Food on a robot's tray travels under a clear cover with a fixed rear half and a lid that rolls back over it. This part is the fixed half. It stands on a flat frame round an opening of 440 x 276 mm. The lid turns about a level crosswise axis, 15 mm above the frame and over the opening's middle; its inside has a radius of 150 mm, its ends are 490 mm apart inside, and when shut it reaches 9.5 mm behind the axis. The part carries both of the lid's pivots, each held by an M4 screw along the axis. The lid weighs about 0.4 kg, and a guest may pull on it with 20 N. Steam, splashes and daily wiping are normal. We need 300 a year.

Guests should see the dish, so the hood is clear acrylic, vacuum-formed with a 2 mm wall. It is formed as a whole dome and then trimmed to its half, because a closed dome draws more evenly than an open one.

Its outer radius of 146 mm leaves 4 mm under the lid. The ends are 458 mm apart at the axis, well inside the lid's, so the lid rolls back freely. Sides and ends lean by 4 degrees to leave the tool, and the edges between them are rounded to 40 mm, which keeps the wall from thinning there and is easy to wipe.

The foot stands 7 to 8 mm outside the frame's opening and is bonded there. The front edge lies 15 mm ahead of the axis, so the shut lid overlaps it by 24.5 mm and keeps splashes out. A 4.5 mm hole in each end, on the axis, takes the pivot's screw.

The part in CadQuery (millimetres):

```python
"""Hood."""

import math
import cadquery as cq

SEAM = 0.09
HOOD_T = 2
HOOD_DRAFT = 4
HOOD_AHEAD = 15
HOOD = (146, 229, 40)
PIVOT_UP = 15
CLEAR = {3: 3.4, 4: 4.5, 5: 5.5, 6: 6.6}  # clearance holes, ISO 273 medium


def between(x=(-700, 700), y=(-700, 700), z=(-700, 1700)):
    """The room between trim planes."""
    return cq.Workplane("XY", origin=(x[0], y[0], z[0])).box(
        x[1] - x[0], y[1] - y[0], z[1] - z[0], centered=False
    )


def dome_body(sizes, depth=0.0):
    """Half a drum about the x axis, with drafted sides and ends and rounded edges."""
    radius, half, edge = (size - depth for size in sizes)
    draft, drop = math.radians(HOOD_DRAFT), 30
    y, z = radius * math.cos(draft), radius * math.sin(draft)
    foot = y + (z + drop) * math.tan(draft)
    drum = (
        cq.Workplane("YZ")
        .moveTo(-y, z)
        .threePointArc((0, radius), (y, z))
        .lineTo(foot, -drop)
        .lineTo(-foot, -drop)
        .close()
        .extrude(half + 10, both=True)
    )
    low = half + drop * math.tan(draft)
    high = half - (radius + drop) * math.tan(draft)
    ends = (
        cq.Workplane("XZ")
        .polyline([(-low, -drop), (low, -drop), (high, radius + drop), (-high, radius + drop)])
        .close()
        .extrude(200, both=True)
    )
    return (
        drum.intersect(ends)
        .edges()
        .filter(lambda e: abs(e.Center().x) > half / 2 and e.Center().z > 1 - drop)
        .fillet(edge)
    )


result = (
    dome_body(HOOD)
    .intersect(between(y=(-HOOD_AHEAD, 700), z=(SEAM - PIVOT_UP, 700)))
    .cut(dome_body(HOOD, HOOD_T))
    .cut(cq.Workplane("YZ").circle(CLEAR[4] / 2).extrude(HOOD[1] + 10, both=True))
)
```
